Four earthed M12 threaded rods tie the upper and lower clamps of a transformer core together. They pass close to the 11 kV coils, and each needs an insulating cover over its thread.

Heights count from the lower clamp's top face, along the rod's axis.
- The upper clamp's underside is at 550 mm. Both clamps have 13.5 mm holes for the rod.
- The high-voltage winding stands between 62 and 482 mm. At its nearest it is 28 mm from the thread.
- The clamps are already in place when the cover is fitted. It goes in from the side, and the rod follows from above.
- The rod's nuts pull the clamps together; the cover must take none of that load.
- Tests: 75 kV impulse, and 28 kV for one minute.
- Everything stands in mineral oil at up to 100 °C, filled under vacuum.
- Quantity: 1,600 a year.

A bare thread is a row of sharp, earthed edges facing the 11 kV winding, and the electric field crowds at such edges. A paper tube covers them with solid insulation and leaves the rest of the gap to oil.

The tube is kraft paper wound on a mandrel. Paper soaks up the oil under vacuum, so no air stays in the wall, and winding gives any bore and wall without a mould.

- Bore 12.2 mm: the M12 rod slides through with 0.2 mm of play.
- Outside 18 mm: the wall is 2.9 mm thick, and 25 mm of oil remains to the winding. The tube is also too wide to slip into the clamps' 13.5 mm holes.
- Length 546 mm: 4 mm less than the space between the clamps. It passes in sideways and never becomes a strut between them. The bit of thread left bare at the top lies 64 mm above the winding's end.

The part in CadQuery (millimetres):

```python
"""Tie rod sleeve."""

import cadquery as cq

PACKETS = [(140, 92), (130, 120), (110, 146), (90, 160), (60, 172)]  # strip width, depth of the stack over it
CORE_W = PACKETS[0][0]
WINDOW_H = 490
YOKE_PITCH = WINDOW_H + CORE_W
CLAMP_H = 80
TIE_SLEEVE = (18, 12.2, YOKE_PITCH - CLAMP_H - 4)  # paper tube over the thread beside the HV coils; it stops short of the upper clamp


def ring(outside, bore, height):
    return cq.Workplane("XY").circle(outside / 2).circle(bore / 2).extrude(height)


result = ring(*TIE_SLEEVE)
```
